Design the stiff outer shell of a forearm splint that carries a prosthetic hook on a tube alongside.

1. Inside it lies a 3 mm soft liner. The space within the liner is about 200 mm round at the front and 260 mm round 300 mm further back.
2. The arm goes in from the top, opposite the spine, so the shell must spread by hand.
3. Two studs join it to the tube, which is 58 mm across and bears the shell on pads 2 mm high. They stand 66 and 262 mm behind the front datum, about 44° and 22° round from the spine, both on the same side. Their nuts' 6 mm sleeves reach 1.5 mm into the wall. Metal plates of 24 × 14 mm spread their load inside.
4. The studs pull with up to 134 N in front and 74 N at the rear.
5. A 23 mm strap at 92 to 115 mm and a 40 mm strap at 105 to 145 mm must pass through the wall on both sides.
6. A grommet for a 10 mm hole takes sensor leads at 285 mm, 12 mm from the spine's middle on the studs' side.
7. Sweat; 20 a year.

The shell has to be stiff along the arm yet spring open at the top. ABS sheet, 2 mm thick, does both, and stands sweat. It is cut flat and bent hot over one form, so twenty a year need no mould.

The form is a tapered hexagon with bends of 34 mm outside radius. Flats and wide bends come from a flat pattern without stretching the sheet. The seam stays open on top.

One window in each side, from 90 to 245 mm, passes both straps and leaves a flap above it for the front strap to hold. The stud holes are 6.5 mm for the 6 mm sleeves. Under the front plate, less the stud hole, the wall bears 134 N / 261 mm² = 0.5 MPa. The lead hole is 10 mm.

The rear flap also has six 2.5 mm holes, 7.5 mm apart.

The model, in CadQuery:

```python
"""Dark shell."""

import math
import cadquery as cq

BLACK_D = 58
TAPER_RUN = 300
SHELL_T = 2
END_FLAT = 0.495  # the end flats stop short of their middles, where a closed form has its seam
DARK_R, DARK_CORE = 34, (3.5, 13)  # six bends about the edges of a tapered hexagon
DARK_OUTLINE = [(28, 7, 2), (2, -5, 10), (-8, -16, 10), (1, -50, 20), (6, -66, 6), (46, -71, 3), (47, -106, 6), (159, -127, 5), (198, -95, 2), (225, -134, 8),
                (250, -136, 8), (252, -104, 20), (268, -80, 14), (305, -77, 14), (316, -93, 20), (332, -104, 30), (363, -114, 2), (342, -90, 30), (329, -70, 30),
                (323, -48, 20), (338, -25, 30), (375, 19, 6), (362, 41, 6), (363, 70, 20), (346, 104, 12), (324, 100, 20), (306, 80, 14), (274, 82, 14),
                (262, 108, 20), (259, 137, 6), (223, 134, 6), (189, 104, 2), (156, 125, 5), (55, 114, 8), (52, 85, 3), (9, 81, 8), (-3, 50, 30), (-4, 32, 12), (7, 19, 12)]
DARK_WINDOW = [(91, 21, 3), (245, 25, 3), (243, 85, 3), (154, 84, 3), (150, 96, 6), (90, 96, 3)]
DARK_X, DARK_ROLL, DARK_MOUNTS, PAD_H = 7, 4, ((66, 40.4), (262, 18.5)), 2  # each mount: x on the splint, degrees round the tube
PRICKS_AT, PRICK_PITCH, PRICK_D = (238, -121), 7.5, 2.5  # six dimples in the rear flap, cut through
SLEEVE_NUTS = {4: (6, 10, 12, 1.5, 3, 7.5), 5: (7, 15, 14, 1.8, 4, 12.3)}  # sleeve and its length, head and its height, key, depth of thread
LEAD_HOLE = (285, -12)
GROMMET = (10, 7, 14, 1.5)  # hole, bore, flange, its thickness
SPINE_SPOT = (150, 0)  # a place in the flat pattern clear of every opening


def polar(radius, angle):
    return radius * math.cos(math.radians(angle)), radius * math.sin(math.radians(angle))


def outline(corners):
    """Lines through corners (coordinates, then a radius), joined by tangent arcs."""
    points, stations = [cq.Vector(x, y, 0) for x, y, _ in corners], []
    for k, (point, (_, _, radius)) in enumerate(zip(points, corners)):
        back, on = (points[k - 1] - point).normalized(), (points[(k + 1) % len(points)] - point).normalized()
        half = back.getAngle(on) / 2
        leg = radius / math.tan(half)
        stations.append((point + back * leg, point + (back + on).normalized() * (radius * (1 / math.sin(half) - 1)), point + on * leg))
    last = stations[-1][2]
    wire = cq.Workplane("XY").moveTo(last.x, last.y)
    for start, middle, end in stations:
        wire = wire.lineTo(start.x, start.y).threePointArc((middle.x, middle.y), (end.x, end.y))
    return wire.close()


class Form:
    """A sheet laid round a row of rollers along x, anticlockwise seen from +x. A roller is (y, z) at x = 0, then its y and z at x = TAPER_RUN;
    radius is that of the sheet's outer face. The first and the last roller only aim the end flats.
    The flat pattern's x runs along the form, its y round it from the middle of flat number base."""

    def __init__(self, rollers, radius, thick, base=0):
        self.radius, self.thick, self.base = radius, thick, base
        self.axes = [(cq.Vector(0, y, z), cq.Vector(TAPER_RUN, far_y - y, far_z - z).normalized()) for y, z, far_y, far_z in rollers]
        self.outward = []
        for (a, along), (b, _) in zip(self.axes, self.axes[1:]):
            step = b - a
            side_way = (step - along * step.dot(along)).normalized()
            self.outward.append(side_way.cross(along))
        out = self.outward[base]
        middle = (self.touch(base, base, 0) + self.touch(base + 1, base, 0)) * 0.5
        self.plane = cq.Plane(middle, cq.Vector(1, 0, 0) - out * out.x, out * -1)
        self.bends = {way: list(self.unroll(way)) for way in (1, -1)}

    def touch(self, roller, flat, x):
        position, direction = self.axes[roller]
        return position + direction * x + self.outward[flat] * self.radius

    def unroll(self, way):
        """Each bend on one side of the base: where it starts in the flat, the way across it, its allowance, angle and axis, and the flat beyond."""
        plane = self.plane
        for k in range(self.base + 1, len(self.outward)) if way > 0 else range(self.base, 0, -1):
            position, direction = self.axes[k]
            before, after = self.outward[k - 1], self.outward[k]
            angle = math.degrees(math.atan2(before.cross(after).dot(direction), before.dot(after))) % 360
            allowance = math.radians(angle) * (self.radius - self.thick / 2)
            side_way = plane.zDir.cross(direction) * way
            start = plane.toLocalCoords(position - plane.zDir * self.radius)
            flat_way = cq.Vector(side_way.dot(plane.xDir), side_way.dot(plane.yDir), 0)
            plane = cq.Plane(
                position + turned(plane.origin - side_way * allowance - position, direction, way * angle),
                turned(plane.xDir, direction, way * angle),
                turned(plane.zDir, direction, way * angle),
            )
            yield start, flat_way, allowance, angle, position, direction, plane

    def point(self, x, y, depth=0.0):
        """Where a point of the flat pattern comes to lie, depth under the outer face."""
        spot, plane = cq.Vector(x, y, depth), self.plane
        for way, bends in self.bends.items():
            for start, side_way, allowance, angle, position, direction, beyond in bends:
                into = (spot - start).dot(side_way)
                if into <= 0:
                    break
                if into < allowance:
                    return position + turned(plane.toWorldCoords(spot - side_way * into) - position, direction, way * angle * into / allowance)
                plane = beyond
            if plane is not self.plane:
                break
        return plane.toWorldCoords(spot)

    def seat(self, x, y, depth=0.0):
        """A place on the sheet, with z toward its inside."""
        origin = self.point(x, y, depth)
        inward, along = self.point(x, y, depth + 1) - origin, self.point(x + 0.1, y, depth) - origin
        return cq.Plane(origin, along - inward * along.dot(inward), inward)

    def nearest(self, point):
        """The point of the pattern that comes to lie at a point near the spine."""
        x, y = point.x, 0
        for _ in range(8):
            off = self.seat(x, y).toLocalCoords(point)
            x, y = x + off.x, y + off.y
        return x, y

    def blank(self, x0, x1):
        """The untrimmed sheet: flats extruded, bends revolved."""
        panels, last = [], len(self.outward) - 1
        for k, out in enumerate(self.outward):
            a, b = (1 - END_FLAT if k == 0 else 0), (END_FLAT if k == last else 1)
            corners = [self.touch(k, k, x) * (1 - share) + self.touch(k + 1, k, x) * share for x, share in ((x0, a), (x1, a), (x1, b), (x0, b))]
            panels.append(cq.Solid.extrudeLinear(cq.Wire.makePolygon(corners, close=True), [], out * -self.thick))
        for k, bend in enumerate(self.bends[-1][::-1] + self.bends[1], 1):
            a, b, inward = self.touch(k, k - 1, x0), self.touch(k, k - 1, x1), self.outward[k - 1] * -self.thick
            position, direction = self.axes[k]
            section = cq.Wire.makePolygon([a, b, b + inward, a + inward], close=True)
            panels.append(cq.Solid.revolve(section, [], bend[3], position, position + direction))
        return panels[0].fuse(*panels[1:], tol=1e-5)

    def wrap(self, pattern):
        """The flat pattern (its outline, then its openings) as formed, its edges square to the sheet."""
        wires = pattern.vals()
        box = wires[0].BoundingBox()
        sheet, kept = self.blank(box.xmin - 12, box.xmax + 25), self.point(*SPINE_SPOT, self.thick / 2)
        for wire in wires:
            walls = []
            for edge in wire.Edges():
                steps = max(2, math.ceil(edge.Length() / 4)) * (1 if edge.geomType() == "LINE" else 2)
                spots = edge.positions([k / steps for k in range(steps + 1)])
                rails = [
                    cq.Edge.makeSpline([self.point(p.x, p.y, depth) for p in spots], parameters=[float(k) for k in range(steps + 1)])
                    for depth in (-0.2, self.thick + 0.2)
                ]
                walls.append(cq.Face.makeRuledSurface(*rails))
            fence = cq.Shell.makeShell(walls) if len(walls) > 1 else walls[0]
            sheet = next(s for s in sheet.split(fence).Solids() if s.isInside(kept))
        return sheet


def turned(vector, about, angle):
    cos, sin = math.cos(math.radians(angle)), math.sin(math.radians(angle))
    return vector * cos + about.cross(vector) * sin + about * (about.dot(vector) * (1 - cos))


def dark_form():
    """The dark shell's form, unrolled from the spine."""
    angles = [60 + 60 * k for k in range(8)]
    return Form([(*polar(DARK_CORE[0], angle), *polar(DARK_CORE[1], angle)) for angle in angles], DARK_R, SHELL_T, 3)


def frame_along(origin, direction):
    return cq.Location(cq.Plane(origin, direction, direction.cross(cq.Vector(0, 1, 0))))


def dark_place():
    """The splint on the black tube: its lower bend crosses the tube and lies on two pads."""
    (x0, _), (x1, _) = DARK_MOUNTS
    front, rear = (cq.Vector(0, *polar(BLACK_D / 2 + PAD_H + DARK_R, 90 - angle)) for _, angle in DARK_MOUNTS)
    run = rear - front + cq.Vector(math.sqrt((x1 - x0) ** 2 - (rear - front).Length ** 2), 0, 0)
    position, direction = DARK_BEND
    roll = cq.Location(cq.Vector(0, 0, 0), cq.Vector(1, 0, 0), DARK_ROLL)
    return frame_along(front + cq.Vector(DARK_X + x0, 0, 0), run) * roll * frame_along(position + direction * x0, direction).inverse


def moved(place, *point):
    return cq.Vector(*(place * cq.Location(cq.Vector(*point))).toTuple()[0])


DARK_FORM = dark_form()
DARK_BEND = DARK_FORM.axes[3]
DARK_ON_TUBE = dark_place()
DARK_HOLES = [DARK_FORM.nearest(moved(DARK_ON_TUBE.inverse, DARK_X + x, *polar(BLACK_D / 2 + PAD_H, 90 - angle))) for x, angle in DARK_MOUNTS]


def flat_dark_shell():
    return (
        outline(DARK_OUTLINE)
        .add(outline(DARK_WINDOW))
        .add(outline([(x, -y, r) for x, y, r in DARK_WINDOW]))
        .add(cq.Workplane("XY").pushPoints(DARK_HOLES).circle(SLEEVE_NUTS[4][0] / 2 + 0.25))
        .add(cq.Workplane("XY").center(*PRICKS_AT).rarray(PRICK_PITCH, PRICK_PITCH, 3, 2).circle(PRICK_D / 2))
        .add(cq.Workplane("XY").pushPoints([LEAD_HOLE]).circle(GROMMET[0] / 2))
    )


result = cq.Workplane(obj=DARK_FORM.wrap(flat_dark_shell()))
```
